How far our cleaning robot travels before it turns is set by hand with this cam. Beside it, fixed on the same 7.9 mm tubular shaft, is a cam with two opposite lobes: radius 26 over 44°, base radius 18, rounded by 5 at the lobe's ends. While a lobe holds a valve spool out by 8 mm, the robot stands still. Your cam works the same spool, whose axis lies in the plane between the two cams, and must prolong that time by 0 to 60°.

Take that plane as datum. A gear that overlaps the lobes begins 5 mm away, and its teeth come within 19.5 mm of the shaft's axis. The next gear on the shaft begins at 25 mm.

A rod inside the shaft sets your cam through a 2 mm radial pin at 14.7 mm. Seen from the fixed cam, the pin stands 61° anticlockwise from the middle of a lobe. All of it runs in sea water.

To lengthen the dwell without a step, this cam repeats the fixed lobes and lags behind them. At the full 60° the two 44° tops leave a gap of 16°. Halfway across it the radius is still 24.9, so the spool drops only about 1 mm of its 8 and its ports stay open.

I mill it from acetal, which slides on the steel shaft and under the spool with water alone. The bore is reamed to 8, loose on the shaft, because the cam must turn for setting.

The lobed disc lies against the datum plane and is only 3 wide, which leaves 2 to the overlapping gear. Behind it a hub of 20 diameter passes well inside that gear's teeth. It runs to 24.7, so the cam has 0.3 of end play and can't wander from the spool. The hub also gives the setting pin 6 mm of wall to grip.

CAD program (CadQuery, mm):

```python
"""Run cam. Prolongs the fixed cam's lobes. It is loose on the cam shaft, and pinned to the rod inside through a notch in the shaft.
The origin is at the hub's free end. The datum plane lies at z = 24.7, and distances from it run toward -Z."""

from math import acos, atan2, cos, degrees, radians, sin
import cadquery as cq

drive_x = 280
drive_z = 67
pinion = (1, 15, 0.3)
wheel = (1, 60, -0.3)
out_pinion = (1.5, 14, 0.3)
out_wheel = (1.5, 42, -0.3)
cam_pinion = (1, 37, 0)
cam_wheel = (1, 38, 0)
clusters = 6
end_play = 0.3
gear_bore = 8
left_y = -68
lay_angle = 110
cam_reach = 52
cam_base_r, cam_top_r, cam_nose, cam_hub, cam_lead = 18, 26, 5, 20, 42  # lead: degrees still to run
clutch_cam = (2, 44, 39)  # lobes, dwell, middle of the lobe
run_lag = 15
run_range = 60
run_pin = (2, 12, 1.5)
lane_pitch = 16
first_lane = 11
run_pin_z = 10
run_cam_w = 3  # its lobes pass beside the output gears, with all end play taken up


def polar(r, angle, about=(0, 0)):
    return about[0] + r * cos(radians(angle)), about[1] + r * sin(radians(angle))


def centres(a, b):
    return a[0] * (a[1] + b[1]) / 2


drive_at = (drive_x, drive_z)
out_centres, stack_centres = centres(out_pinion, out_wheel), centres(pinion, wheel)
lay_at = polar(out_centres, lay_angle, drive_at)
cam_angle = lay_angle + degrees(acos((out_centres ** 2 + cam_reach ** 2 - stack_centres ** 2) / (2 * out_centres * cam_reach)))
cam_at = polar(cam_reach, cam_angle, drive_at)
cluster_axes = [(cam_at, lay_at)[k % 2] for k in range(clusters)]


def heading(a, b):
    """The angle about +Y, from +X, under which the axis a sees the axis b."""
    return degrees(atan2(a[1] - b[1], b[0] - a[0]))


def meshed(gear, at, spin, mate, mate_at):
    """How far a gear is turned to mesh with a turned one."""
    line = heading(at, mate_at)
    return (line + 180 + 180 / mate[1] - (spin - line) * gear[1] / mate[1]) % (360 / mate[1])


drive_spin = -90
lay_spin = meshed(out_wheel, drive_at, drive_spin, out_pinion, lay_at)
cluster_spins = [meshed(wheel, lay_at, lay_spin, pinion, cam_at), lay_spin]
for driver, follower in zip(cluster_axes[1:], cluster_axes[2:]):
    cluster_spins.append(meshed(pinion, driver, cluster_spins[-1], wheel, follower))
cam_spin = meshed(cam_pinion, lay_at, cluster_spins[-1], cam_wheel, cam_at)
spool_y = [left_y + first_lane + k * lane_pitch for k in range(3)]
run_cam_length = -end_play - spool_y[2]
run_cam_spin = 180 - cam_lead - clutch_cam[2] - run_lag
run_rod_spin = cam_spin + 180 + run_range / 2 - run_lag
run_pin_way = (*polar(1, run_cam_spin - run_rod_spin), 0)


def tangent_cam(lobes, dwell, width, length):
    """A disc at the far end of a hub; the middle of a lobe lies on +X."""
    flank = dwell / 2 + degrees(acos((cam_base_r - cam_nose) / (cam_top_r - cam_nose)))
    nose_middle = (dwell / 2 + flank) / 2
    disc = cq.Workplane("XY", origin=(0, 0, length - width)).moveTo(*polar(cam_base_r, -flank))
    for middle in range(0, 360, 360 // lobes):
        rising = polar(cam_top_r - cam_nose, middle - dwell / 2)
        falling = polar(cam_top_r - cam_nose, middle + dwell / 2)
        disc = (
            disc.lineTo(*polar(cam_nose, middle - flank, rising))
            .threePointArc(polar(cam_nose, middle - nose_middle, rising), polar(cam_top_r, middle - dwell / 2))
            .threePointArc(polar(cam_top_r, middle), polar(cam_top_r, middle + dwell / 2))
            .threePointArc(polar(cam_nose, middle + nose_middle, falling), polar(cam_nose, middle + flank, falling))
            .lineTo(*polar(cam_base_r, middle + flank))
            .threePointArc(polar(cam_base_r, middle + 180 / lobes), polar(cam_base_r, middle + 360 / lobes - flank))
        )
    disc = disc.close().extrude(width)
    return cq.Workplane("XY").circle(cam_hub / 2).extrude(length).union(disc)


pin_hole = (
    cq.Workplane(cq.Plane(origin=(0, 0, run_pin_z), xDir=(0, 0, 1), normal=run_pin_way))
    .circle(run_pin[0] / 2)
    .extrude(cam_hub)
)

result = (
    tangent_cam(*clutch_cam[:2], run_cam_w, run_cam_length)
    .faces("<Z")
    .workplane(origin=(0, 0, 0))
    .cskHole(gear_bore, gear_bore + 1, 90)
    .cut(pin_hole)
)
```
